- Carries one end of the tilt axis of a hand-operated tilting rotary table, and clamps and stops the tilt.
- Datum: tilt axis, 275 mm above the machine table. Stations run outwards from the table's centre.
- Bush: 92 mm outside, oiled weekly, flange on station 262. In use it carries up to 9.3 / 2 + 0.5 = 5.2 kN.
- Clamp disc (18 kN pull): 15° half-angle cone, 200 mm across at 331.
- Disc's stop pin: 20 mm thick, 85 mm off axis, tip at 299. Stop it at 0° (adjustable) and 135°, against 200 N × 0.11 m × 180 × 0.3 = 1,190 N m.
- Tilt scale: 232 mm across, from 346.5.
- The platter sweeps a 274 mm radius about the centre; dials pass 128 mm from the axis.
- Machine: 18 mm T-slot along the axis, M16 clamps. Stay within station 350 and 180 mm either side.
- Two M16 lifting eyes. Coolant, chips. 30 a year.

The foot has to stand under a platter that swings close to the machine table. I cast the pedestal in grey iron from a foam pattern, relieve it, machine it, scrape the sole and paint the unmachined faces.

The foot reaches in to station 132, where it is 29 mm high. The web above it follows a 279 mm radius, 5 mm outside the platter's sweep. The foot is 316 mm long and the body 232 mm wide, which leaves 42 mm ledges for the clamps. An 18 mm keyway takes the tenon. The body is hollow from the sole up.

The head's 116 mm radius stays 12 mm inside the dials. Its 200 mm chamber clears the moving pin by 5 mm and opens into the clamp's cone. A fixed pin, 26 mm deep in the chamber's floor, stops the tilt at 135°. An M12 screw, 78 mm below the axis, sets level and takes 1,190 / 0.078 = 15 kN.

The oil hole slopes down to the bush, so oil runs in by itself.

CAD program (CadQuery, mm):

```python
"""Left pedestal."""

from math import acos, asin, cos, degrees, radians, sin, sqrt, tan
import cadquery as cq

AXIS_H = 275
TILT, TILT_ZERO = 135, -88  # the range of the tilt; its scale is read in front, where the dials never pass over it
PITCH = {4: 0.7, 6: 1, 8: 1.25, 10: 1.5, 12: 1.75, 16: 2}
LINE_W, LINES = 0.2, {1: 2.5, 5: 3.5, 10: 4.5}  # width and lengths of the engraved lines on the drums

OILER_D = 8
HEAD_D, INNER_X, OUTER_X, SWEEP_R = 232, 262, 346, 279
FOOT_IN, FOOT_OUT, FOOT_L, FOOT_H = 132, 302, 316, 30
KEYWAY_W, KEYWAY_DEEP = 18, 6  # takes the tenon for the machine's T-slot 18
BEARING_D = 92
CHAMBER_D, CHAMBER_X = 200, 298  # bore and floor
CONE_X, CONE_ANGLE = 331, 15  # small end and half angle of the cone that clamps the tilt
STOP_R = 85
STOP_D = 20
PIN_DEEP = 26
LEVEL_X = 305
LEVEL_DROP = 78
LEVEL_RISE = 8
STOP_ANGLE = 180 - LEVEL_RISE + degrees(acos(LEVEL_DROP / STOP_R))
EYE_AT = {-1: (283, -153), 1: (262, -186)}  # station and height from the axis, in front and behind
BUSH_OILER_X, OILER_RISE = 275, radians(20)  # at the back, and sloping down to the journal

radius, sole, ledge = HEAD_D / 2, -AXIS_H, FOOT_H - AXIS_H


def tapped(size, length):
    """Diameters and depths of a tapped hole: the drill, then the thread."""
    pitch = PITCH[size]
    return [(round(size - pitch + 0.01, 1), length + 3 * pitch), (size, length)]


def drill(part, origin, normal, steps):
    """Sink coaxial bores, given as (diameter, depth), from a mouth that faces along the normal."""
    mouth = cq.Plane(origin=origin, xDir=(1, 0, 0) if normal[0] == 0 else (0, 0, 1), normal=normal)
    for size, deep in steps:
        part = part.cut(cq.Workplane(mouth).workplane(offset=1).circle(size / 2).extrude(-(deep + 1)))
    return part


def rim(x):
    """A point on the web's inner arc, 5 mm outside the sweep of the platter's rim."""
    return x, -sqrt(SWEEP_R**2 - x**2)


# The casting, drawn on the right and mirrored to the left
pedestal = (
    cq.Workplane("XZ")
    .moveTo(INNER_X, HEAD_D)
    .lineTo(OUTER_X, HEAD_D)
    .lineTo(OUTER_X, -85)
    .tangentArcPoint((FOOT_OUT, ledge), relative=False)
    .lineTo(FOOT_OUT, sole)
    .lineTo(FOOT_IN, sole)
    .lineTo(*rim(FOOT_IN))
    .threePointArc(rim(200), rim(INNER_X))  # follows the sweep of the platter's rim
    .close()
    .extrude(radius, both=True)
)
head = (
    cq.Workplane("YZ")
    .moveTo(-radius, 0)
    .threePointArc((0, radius), (radius, 0))
    .lineTo(radius, sole)
    .lineTo(-radius, sole)
    .close()
    .extrude(OUTER_X)
)
pedestal = pedestal.intersect(head)


def inner(edge):
    at = edge.Center()
    return FOOT_IN < at.x < INNER_X + 1 and at.z > ledge and (abs(at.y) > radius - 1 or at.z > 0)


pedestal = pedestal.edges().filter(inner).fillet(6)

foot = (
    cq.Workplane("XY", origin=((FOOT_IN + FOOT_OUT) / 2, 0, sole))
    .rect(FOOT_OUT - FOOT_IN, FOOT_L)
    .extrude(FOOT_H - 1)
    .edges("|Z")
    .fillet(10)
    .faces(">Z")
    .edges()
    .fillet(3)
)
core = (
    cq.Sketch()
    .polygon([(FOOT_IN + 45, sole), (FOOT_OUT - 20, sole), (FOOT_OUT - 20, ledge), (OUTER_X - 28, -148), (INNER_X - 3, -148),
              (FOOT_IN + 45, ledge), (FOOT_IN + 45, sole)])
    .vertices(">Y")
    .fillet(10)
)
pad = cq.Workplane("YZ", origin=(OUTER_X - 6, 0, 0)).circle((HEAD_D - 1) / 2).extrude(6)  # round the bore
pedestal = (
    pedestal.union(foot)
    .cut(cq.Workplane("XZ").placeSketch(core).extrude(radius - 38, both=True))
    .union(pad)
    .cut(cq.Workplane("YZ", origin=(CHAMBER_X, 0, 0)).circle(CHAMBER_D / 2).extrude(OUTER_X - CHAMBER_X))
    .cut(cq.Workplane("YZ", origin=(INNER_X, 0, 0)).circle(BEARING_D / 2).extrude(OUTER_X - INNER_X))
    .mirror("YZ")
)

# Keyway and its tenon's screw
pedestal = pedestal.cut(cq.Workplane("XY", origin=(0, 0, -AXIS_H)).box(2 * OUTER_X, KEYWAY_W, 2 * KEYWAY_DEEP))
pedestal = drill(pedestal, (-(FOOT_IN + 20), 0, KEYWAY_DEEP - AXIS_H), (0, 0, -1), tapped(6, 10))

# Lifting eyes
for way, (x, z) in EYE_AT.items():
    pedestal = drill(pedestal, (-x, way * radius, z), (0, way, 0), tapped(16, 32) + [(38, 2)])

# End pin of the tilt
pin_angle = radians(STOP_ANGLE - TILT - 2 * degrees(asin(STOP_D / 2 / STOP_R)))
pedestal = drill(pedestal, (-CHAMBER_X, STOP_R * sin(pin_angle), STOP_R * cos(pin_angle)), (-1, 0, 0), [(STOP_D, PIN_DEEP)])

# Oiler of the bush
pedestal = drill(pedestal, (-BUSH_OILER_X, radius * cos(OILER_RISE), radius * sin(OILER_RISE)), (0, cos(OILER_RISE), sin(OILER_RISE)),
                 [(OILER_D, 74)])

# Level
rise = radians(LEVEL_RISE)
level_l = radius / cos(rise) + LEVEL_DROP * tan(rise)
pedestal = drill(pedestal, (-LEVEL_X, -radius, -level_l * sin(rise) - LEVEL_DROP * cos(rise)), (0, -cos(rise), -sin(rise)),
                 [(10.2, 82), (12, 78), (13, 36)])

# The tilt clamp's cone
cone_r = CHAMBER_D / 2 + (OUTER_X - CONE_X) * tan(radians(CONE_ANGLE))
cone = (
    cq.Workplane("XY")
    .polyline([(-CONE_X, 0), (-CONE_X, CHAMBER_D / 2), (-OUTER_X, cone_r), (-OUTER_X, 0)])
    .close()
    .revolve(360, (0, 0, 0), (1, 0, 0))
)

# Vernier of the tilt: lines along the drum, from its end face
vernier = (
    cq.Workplane(cq.Plane(origin=(-OUTER_X, 0, 0), xDir=(0, 0, 1), normal=(-1, 0, 0)))
    .polarArray(HEAD_D / 2, TILT_ZERO, 11, 7)
    .circle(LINE_W / 2)
    .extrude(-LINES[10])
)

result = pedestal.cut(cone).cut(vernier)
```
